Three Hall sensors on a fixed board tell a motor's amplifier where the rotor stands. They read a ring magnet, which this hub carries on the shaft. Heights start at the hub's face on the nut's side and run away from the board.

- Shaft: 13.96 mm across; its 5 mm key stands out to 9 mm from the axis.
- A nut, 18 mm across flats, presses at 0; another hub stands at 10 mm. The clamping force passes through this one.
- Magnet: 44 x 26 x 3 mm, ferrite, six poles on its face, bonded in a jig that sets a boundary between two poles over the hub's keyway. That face must be 3 mm from the board, whose surface lies at -2.5 mm.
- A fixed steel shield with a 28 mm hole fills 7.5 to 8.5 mm.
- 2,400 rpm, up to 115 °C.
- 400 a year.

The magnet's face belongs at 0.5 mm, so its back rests on a shoulder at 3.5 mm. That shoulder is a disc as wide as the magnet, 44 mm, and 2 mm thick. Being steel, it also closes the magnet's flux behind the poles. It ends at 5.5 mm, 2 mm short of the shield.

A boss of 25.85 mm centres the magnet and leaves 0.15 mm on the diameter for glue. On the other side a 24 mm neck passes through the shield's hole with 2 mm all round, and meets the next hub at 10 mm.

Everything is round except the keyway. The hub is therefore turned from free-cutting bar, and the keyway is broached through to 9.3 mm from the axis, which clears the key's top by 0.3 mm. Put on the wrong way round, the magnet strikes the shield, so it can't be fitted reversed.

CAD program (build123d, mm):

```python
"""Trigger hub."""

from build123d import *

MAGNET_PLAY = 0.15  # glue gap in a ring magnet's bore, on the diameter
LEAD_IN = 0.5
NECK_D = 24
SENSOR_BORE = 14
SENSOR_KEY = (5, 5, 20, 3, 2.3)
TRIGGER_MAGNET, TRIGGER_HUB_L, TRIGGER_BOSS_L, TRIGGER_DISC_T = (44, 26, 3), 10, 3.5, 2


def half_section(points):
    """The face to revolve, from (radius, height) corners; a third number rounds that corner."""
    with BuildSketch(Plane.XZ) as section:
        Polygon(*[p[:2] for p in points], align=None)
        for r, z, radius in (p for p in points if len(p) == 3):
            fillet(section.vertices().sort_by_distance((r, z, 0))[0], radius)
    return section.sketch


def hub_keyway(bore, key, play=0):
    with BuildSketch() as section:
        Rectangle(bore / 2 + key[4], key[0] + play, align=(Align.MIN, Align.CENTER))
    return section.sketch


c, bore, seat, disc, back = LEAD_IN, SENSOR_BORE / 2, (TRIGGER_MAGNET[1] - MAGNET_PLAY) / 2, TRIGGER_MAGNET[0] / 2, TRIGGER_BOSS_L + TRIGGER_DISC_T
with BuildPart() as hub:
    revolve(half_section([
        (bore + c, 0), (seat - c, 0), (seat, c), (seat, TRIGGER_BOSS_L), (disc, TRIGGER_BOSS_L), (disc, back), (NECK_D / 2, back),
        (NECK_D / 2, TRIGGER_HUB_L - c), (NECK_D / 2 - c, TRIGGER_HUB_L), (bore + c, TRIGGER_HUB_L), (bore, TRIGGER_HUB_L - c), (bore, c),
    ]), Axis.Z)
    extrude(hub_keyway(SENSOR_BORE, SENSOR_KEY), TRIGGER_HUB_L, mode=Mode.SUBTRACT)

result = hub.part
```
